On a lawn robot each drive motor, a steel can 30 mm across, hangs by its front end from a 1 mm upright, with its axis 17 mm above the flat sole of the same steel foot. The wheel pushes up with 12 N at 43.5 mm outboard of the upright, so the can's tail needs a prop about 29 mm inboard of it, between nuts that stand 17.25 mm to either side of the axis and measure 5.5 mm across flats. The foot is already on the motor when the prop is fitted, the robot works outdoors, and two props are needed a year.

Balance about the upright gives the load: 12 N x 43.5 / 29 = 18 N, pressing down. That is little for nylon, and PA12 powder printing makes two small cradles without a tool.

The can's lowest line is 2 mm above the sole, and the saddle is 1.9 mm thick at its middle. It rises to 3.4 mm at the sides in a hollow of the can's own 15 mm radius. The load then spreads over about 13 x 10 mm, or 0.14 MPa, and the can can't roll sideways off it.

The hollow has the same section all along, so the piece can go in from the tail under the mounted can. A full 2 mm in the 2 mm gap would leave nothing for the glue or for the 0.2 mm or so by which a print may come out thick. The underside therefore stands 0.1 mm off the sole, for the glue, and a print that is thicker than 1.9 mm at the middle must be rubbed down to that on abrasive paper. A width of 14 mm keeps it well clear of the nuts. The flat underside gives a full face for glue on the sole.

The part in CadQuery (millimetres):

```python
"""Motor saddle. z = 0 lies on the foot's sole."""

import cadquery as cq

ABOVE = (True, True, False)
DECK = 62  # height above the ground of the robot's base plate, on which the foot stands
WHEEL_D = 160
AXLE_Z = WHEEL_D / 2
AXLE_H = AXLE_Z - DECK
CAN_D = 30
FOOT_T = 1
SADDLE_L = 10
SADDLE_W = 14
SADDLE_H = 3.5  # top of the saddle above the sole
GLUE_LINE = 0.1  # between the sole and the saddle's underside


def along_x(d, start, end, y=0, z=0):
    """A cylinder along x."""
    return cq.Workplane("YZ", origin=(start, y, z)).circle(d / 2).extrude(end - start)


saddle = (
    cq.Workplane("XY", origin=(0, 0, GLUE_LINE))
    .box(SADDLE_L, SADDLE_W, SADDLE_H - GLUE_LINE, centered=ABOVE)
    .cut(along_x(CAN_D, -SADDLE_L, SADDLE_L, z=AXLE_H - FOOT_T))
)

result = saddle
```
